Two of the four rotors on a 45 g indoor quadcopter turn clockwise, seen from above; this is their propeller. Datum: the motor's front face, z up along its shaft.

- Shaft: plain, 1 mm across, ending at z 5 mm.
- The motor's housing reaches up to z 1 mm and must not be touched.
- Guard ring: bore 45 mm, on the same axis.
- Lift: 11 g in a hover, about 22 g at full throttle on a fresh battery.
- Motor: direct drive, 0.75 mN m continuous, 1.6 mN m at its current limit.
- Speed: up to about 35,000 rpm.
- The user pulls it off and pushes on a spare without tools.
- Curtains and fingers can reach it from above.
- Yearly need: 200,000.

Lift at this size comes from diameter, so I go to 41.5 mm, which leaves 1.75 mm to the ring. Two blades twist from 33° at the root to 11° at the tip. From mid-radius outward this keeps the pitch between about 24 and 26 mm: 2π x 13 x tan 16.5° is 24.

I mould it in PA6, since thin blades need more stiffness than a soft plastic gives and must still survive knocks. They thin from 1.1 to 0.65 mm. At 35,000 rpm a blade of about 0.09 g, centred near 11.5 mm, pulls with 14 N; over 3.7 mm² beside the hub that is about 4 MPa, so spinning loads are no worry.

Fingers are. At 35,000 rpm the tips pass at 76 m/s, and edges left square, about 0.5 mm thick, would meet a finger with sharp corners. So both corners of every blade edge have a 0.2 mm radius. That makes a cut less likely but does not soften the blow, so I ask for this warning in the instructions and on the box: "Keep fingers, hair and eyes away from the propellers."

The hub has a blind bore 3.5 mm deep. Its floor stops on the shaft's end, which leaves 0.5 mm over the housing without a gauge. Three ribs, 0.8 mm between them in a 1.2 mm bore, are crushed by the shaft and grip it without glue, so the hub can come off again. The pull by hand and the grip at full torque need a test.

The model, in FreeCAD:

```python
"""Propeller A.

z = 0 is the hub's foot, 1.5 mm above the motor's front face. CUP_TOP (the top of the motor's housing), MOTOR_FACE and HUB_BOTTOM are heights above the ground on which the drone stands.
"""

import math
import FreeCAD as App
import Part
from FreeCAD import Vector

DRAFT = 1
CUP_TOP = 18.9
PROP_D = 41.5
HUB_D = 3.8
HUB_BOTTOM, HUB_H = 19.4, 4.3
BLADE_Z = 1.9  # middle of the blade over the hub's foot
BLADE_EDGE = [(1, 1.55), (4, 2.2), (8, 3.15), (13, 3.65), (17, 3.25), (19.6, 2.05)]  # radius, half width
BLADE_ROWS = [(0.6, 2.3, 33, 1.1), (4, 3, 29, 0.95), (8, 3.9, 23, 0.85), (13, 4.2, 16.5, 0.8), (17, 3.8, 13, 0.75), (21.2, 3, 11, 0.65)]  # radius, half span, pitch angle, thickness; BLADE_EDGE trims the spans all round
BLADE_CAMBER = 0.13  # of the half span
BLADE_EDGE_R = 0.2  # on both corners of the blades' edges, for fingers
HUB_BORE, HUB_SEAT, HUB_RIB_R = 1.2, 0.8, 0.22  # three crush ribs in the bore grip the 1 mm shaft
MOTOR_FACE = CUP_TOP - 1
SHAFT_OUT = 5
ORIGIN, Z_AXIS = Vector(0, 0, 0), Vector(0, 0, 1)


def tan(degrees):
    return math.tan(math.radians(degrees))


def socket_hole(d, mouth, floor, lead_in=0.3):
    """An upright hole with a lead-in at its mouth."""
    way = math.copysign(1, floor - mouth)
    points = [(0, mouth), (d / 2 + lead_in, mouth), (d / 2, mouth + way * lead_in), (d / 2, floor), (0, floor), (0, mouth)]
    profile = Part.makePolygon([Vector(x, 0, z) for x, z in points])
    return Part.Face(profile).revolve(ORIGIN, Z_AXIS, 360)


def blade_plane(r, angle, hand):
    """The placement of a blade's section at radius r, with its y along the chord."""
    return App.Placement(Vector(r, 0, BLADE_Z), App.Rotation(Vector(1, 0, 0), hand * angle))


hand = -1

sections = []
for r, half, angle, thick in BLADE_ROWS:
    plane = blade_plane(r, angle, hand)
    edge, camber = thick / 4, BLADE_CAMBER * half
    top_left, top_mid, top_right, low_right, low_mid, low_left = [
        plane.multVec(Vector(0, y, z))
        for y, z in [
            (-half, edge - camber), (0, thick / 2), (half, edge - camber),
            (half, -edge - camber), (0, -thick / 2), (-half, -edge - camber),
        ]
    ]
    sections.append(Part.Wire([
        Part.Arc(top_left, top_mid, top_right).toShape(),
        Part.LineSegment(top_right, low_right).toShape(),
        Part.Arc(low_right, low_mid, low_left).toShape(),
        Part.LineSegment(low_left, top_left).toShape(),
    ]))
blade = Part.makeLoft(sections, True, False, False, 8)

outline = BLADE_EDGE + [(PROP_D / 2, 0)] + [(r, -half) for r, half in BLADE_EDGE[::-1]]
points = [Vector(x, y, -1) for x, y in outline]
curve = Part.BSplineCurve()
curve.interpolate(points)
trim = Part.Face(Part.Wire([curve.toShape(), Part.LineSegment(points[-1], points[0]).toShape()]))
blade = blade.common(trim.extrude(Vector(0, 0, HUB_H + 2)))
# the two long edges run round the whole blade; the short ones lie inside the hub
blade = blade.makeFillet(BLADE_EDGE_R, [e for e in blade.Edges if e.Length > 5])

top_r = HUB_D / 2 - (HUB_H - BLADE_Z) * tan(2 * DRAFT)
round_r = 1
round_x = top_r - round_r * tan(45 - DRAFT)


def on_round(degrees):
    """A point on the rounding of the hub's top edge."""
    a = math.radians(degrees)
    return Vector(round_x + round_r * math.cos(a), 0, HUB_H - round_r + round_r * math.sin(a))


sides = Part.makePolygon([
    on_round(90),
    Vector(0, 0, HUB_H),
    Vector(0, 0, 0),
    Vector(HUB_D / 2 - BLADE_Z * tan(DRAFT), 0, 0),
    Vector(HUB_D / 2, 0, BLADE_Z),
    on_round(2 * DRAFT),
])
rounding = Part.Arc(on_round(2 * DRAFT), on_round(45 + DRAFT), on_round(90)).toShape()
hub = Part.Face(Part.Wire(sides.Edges + [rounding])).revolve(ORIGIN, Z_AXIS, 360)
prop = hub.multiFuse([blade, blade.rotated(ORIGIN, Z_AXIS, 180)])

# blind bore for the 1 mm motor shaft, whose floor sets the height; its ribs have a lead-in
deep = MOTOR_FACE + SHAFT_OUT - HUB_BOTTOM
prop = prop.cut(socket_hole(HUB_BORE, 0, deep, 0.2))
rib_x = HUB_SEAT / 2 + HUB_RIB_R
ribs = []
for angle in (0, 120, 240):
    cone = Part.makeCone(0.05, HUB_RIB_R, 0.5, Vector(rib_x, 0, 0.3))
    cylinder = Part.makeCylinder(HUB_RIB_R, deep - 0.8, Vector(rib_x, 0, 0.8))
    ribs += [cone.rotated(ORIGIN, Z_AXIS, angle), cylinder.rotated(ORIGIN, Z_AXIS, angle)]
prop = prop.multiFuse(ribs).removeSplitter()

result = prop
Part.show(result)
```
